We need the disc that joins a 16 inch rim to the hub of a 4.1 t delivery van. Measure from the hub's mounting face.

- **Hub:** flange 262 mm across, spigot 163.6 mm, six M20 studs on a 222.25 mm circle. Each nut clamps with 140 kN through a 42 mm washer.
- **Rim:** a plain cylindrical seat, 362 mm inside, from 30 to 63 mm inboard. The rim's middle lies 66 mm inboard.
- **Brake caliper:** reaches a radius of 159 mm, up to 30 mm inboard of the face. Keep 8 mm clear of it; the brake needs air.

A wheel carries 11 kN and brakes with up to 3,400 N·m, in rain and road salt. 1,200 a year.

The disc has to step from the hub's face back to a seat 30 mm or more inboard, and pass round the caliper on the way. A flat, a cone and a short skirt do that in one round shape. It is spun over a mandrel from 8 mm S355; at 1,200 a year a mandrel is far cheaper than press dies.

The flat runs past the hub's flange before the first bend starts, so the whole flange bears. Both bends have a 12 mm inside radius. The skirt is 362 mm outside, with about 14 mm of straight length on the rim's seat for the weld. It clears the caliper by 14 mm, and the cone by about 10.

The 164 mm bore centres on the spigot. Under each washer the pressure is 140,000 / 1,039 = 135 MPa, well below yield. Braking puts 3,400 / 6 / 0.111 = 5.1 kN on each stud's place, which friction under that clamp carries. Twelve 18 mm holes in the cone let air to the brake. Fatigue life is to be tested.

The model, in build123d:

```python
"""Wheel disc. The hub's mounting face lies at z = 156, and z points outboard."""

from math import atan2, cos, degrees, pi, radians, sin, tan
from build123d import *

Z = Vector(0, 0, 1)
CUT = Mode.SUBTRACT


def outline(points, plane=Plane.XY, r=0):
    """A closed sketch through (u, v) or (u, v, corner radius)."""
    with BuildSketch(plane) as sketch:
        Polygon(*[p[:2] for p in points], align=None)
        radii = {p[:2]: p[2] if len(p) > 2 else r for p in points}
        for radius in sorted(set(radii.values()) - {0}):
            fillet([sketch.vertices().sort_by_distance(p)[0] for p in radii if radii[p] == radius], radius)
    return sketch.sketch


def at(point, way):
    """The place whose z axis points along way."""
    return Plane(Vector(point), z_dir=Vector(way)).location


def pegs(d, points, way, length, mode=Mode.ADD):
    with Locations(*[at(p, way) for p in points]):
        Cylinder(d / 2, length, align=(Align.CENTER, Align.CENTER, Align.MIN), mode=mode)


def holes(d, points, way, depth):
    pegs(d, points, way, depth, CUT)


def turned(profile, place=Location(), mode=Mode.ADD):
    """Revolves (radius, z) about the z axis of place."""
    revolve(outline(profile, Plane.XZ).moved(place), Axis.Z.located(place), mode=mode)


def circle_of(count, r, z=0, first=0):
    return [(r * cos(radians(first + 360 * k / count)), r * sin(radians(first + 360 * k / count)), z) for k in range(count)]


WHEEL_FACE, DISC_T, WHEEL_BORE = 156, 8, 164
STUDS = circle_of(6, 222.25 / 2, first=30)  # the light-truck fixing, 6 on 222.25, centred by the hub, with flanged nuts
STUD_SHANK = 21
DISC_LINE = [(WHEEL_BORE / 2, WHEEL_FACE), (138, WHEEL_FACE), (173, 128), (173, 108)]  # the disc's inside
DISC_BEND, VENT_R, VENT_D = 12, 155, 18

a, b, c, d = DISC_LINE
slope = atan2(b[1] - c[1], c[0] - b[0])
outer = [(d[0] + DISC_T, d[1]), (c[0] + DISC_T, c[1] + DISC_T * tan(pi / 4 - slope / 2), DISC_BEND + DISC_T), (b[0] + DISC_T * tan(slope / 2), b[1] + DISC_T, DISC_BEND + DISC_T), (a[0], a[1] + DISC_T)]
with BuildPart() as part:
    turned([a, (*b, DISC_BEND), (*c, DISC_BEND), d, *outer])
    holes(STUD_SHANK, [(x, y, WHEEL_FACE) for x, y, _ in STUDS], Z, DISC_T)
    with Locations(*[Rot(0, 0, 15 + 30 * k) * Pos(VENT_R, 0, b[1] - (VENT_R - b[0]) * tan(slope)) * Rot(0, degrees(slope), 0) for k in range(12)]):
        Cylinder(VENT_D / 2, 2.5 * DISC_T, mode=CUT)

result = part.part
```
